- Job: the spinning disc of a mower's cutter, 2,200 rpm, carrying ten hinged blades.
- Datum: underside of the drive hub's flange, z upward. The flange is 70 mm across, with a 24 mm pilot below it and five M4 screws from above on 26 mm radius.
- Five steel posts at 138.5 mm radius, each with a knurled shank of 8.03 mm below a 10 mm shoulder at z -3.5. Blades swing on them at z -16 and z 2, and fold inward to 101 mm radius.
- An idling spacer below, 78 mm across, has its top at z -13.3; round its middle, within 40 mm diameter, a lip rises to z -12.2.
- Each post pulls outward with about 115 N, blades included.
- The cutter must brake quickly: at most 0.007 kg m² for this part.
- Stones, wet grass, sap.
- Yearly need: 1,500.

Low inertia and stiffness pull against each other here. A steel disc would be nearly three times as heavy at the same thickness, so the carrier is die-cast A380, with a web of 3 mm and a rim of 3.2 mm. Web and rim come to about 0.0055 kg m².

Ten radial ribs underneath win back only a part of the stiffness: at 80 mm radius they add about a third to the web's in bending, where steel would have nearly three times as much. Five of them run straight to the posts. Two rings hang down with them. The inner one ends 0.8 mm above the idling spacer, which leaves grass a narrow way in.

At each post the metal thickens to 9 mm, with sloping sides, to hold the pressed shank. The hole is reamed to 8 mm. The web's top lies at z -6, so the upper blades fold in with over 7 mm of air.

The middle rises to the hub's flange. Five bosses give the M4 screws 12.5 mm of thread. The die feeds the metal in at the hub, so it reaches the rim evenly, which helps the balance.

CAD program (CadQuery, mm):

```python
"""Blade carrier. The brief's datum, the underside of the hub's flange, is at z = 110 here."""

import math
import cadquery as cq

POSTS = 5
POST_R = 138.5
CARRIER_D = 286
CARRIER_Z = 97.5
HUB_Z = 110
HUB_D = 70
HUB_SCREW_R = 26
POST_SHANK = 8
POST_SEAT_Z = 106.5


def tan(degrees):
    return math.tan(math.radians(degrees))


def polar(r, degrees):
    return r * math.cos(math.radians(degrees)), r * math.sin(math.radians(degrees))


def ring_of(r, count, start=0):
    return [polar(r, start + 360 * k / count) for k in range(count)]


def pegs(spots, z0, z1, d, draft):
    """Round bosses from their root at z0 to their tip of diameter d at z1."""
    length = abs(z1 - z0)
    cone = cq.Solid.makeCone(d / 2 + length * tan(draft), d / 2, length, cq.Vector(0, 0, z0), cq.Vector(0, 0, z1 - z0))
    return cq.Workplane("XY").pushPoints(spots).eachpoint(lambda loc: cone.moved(loc))


def bores(spots, z0, z1, d):
    return cq.Workplane("XY", origin=(0, 0, z0)).pushPoints(spots).circle(d / 2).extrude(z1 - z0)


POST_ANGLES = [270 + 360 * k / POSTS for k in range(POSTS)]
HUB_SCREWS = ring_of(HUB_SCREW_R, POSTS, 90)
HUB_PILOT = 24
RIM_UNDER = 98.8

r, web, low = CARRIER_D / 2, 101, CARRIER_Z
carrier = (
    cq.Workplane("XZ")
    .polyline([
        (HUB_PILOT / 2 + 0.15, HUB_Z), (HUB_PILOT / 2 + 0.6, RIM_UNDER), (15.5, RIM_UNDER), (16, HUB_Z - 3),
        (34, HUB_Z - 3), (36, low), (39, low), (40, web), (91.5, web), (92, low), (94.5, low), (95, web),
        (120, web), (124, RIM_UNDER), (r, RIM_UNDER), (r - 0.1, 102), (126, 102), (122, 104), (44, 104),
        (HUB_D / 2, HUB_Z),
    ])
    .close()
    .revolve(360, (0, 0, 0), (0, 1, 0))
)

# Radial ribs under the web, 2.5 wide at the tip
rib_start, rib_end = 37, 126
rib_height = web + 1 - RIM_UNDER
ribs = (
    cq.Workplane(cq.Plane((0, 0, web + 1), (1, 0, 0), (0, 0, -1)))
    .polarArray((rib_start + rib_end) / 2, 18, 360, 10)
    .rect(rib_end - rib_start, 2.5 + 2 * rib_height * tan(3))
    .extrude(rib_height, taper=3)
)
carrier = carrier.union(ribs).union(pegs(HUB_SCREWS, HUB_Z - 2, low, 9, 2))

posts = [polar(POST_R, a) for a in POST_ANGLES]
carrier = (
    carrier
    .union(pegs(posts, RIM_UNDER, 102, 16.8, 2))
    .union(pegs(posts, 102, POST_SEAT_Z, 11.5, 28))
    .union(pegs(posts, RIM_UNDER, low, 12, 45))
    .cut(bores(posts, low, POST_SEAT_Z, POST_SHANK))
    .cut(bores(HUB_SCREWS, low, HUB_Z, 4))  # M4
)

result = carrier
```
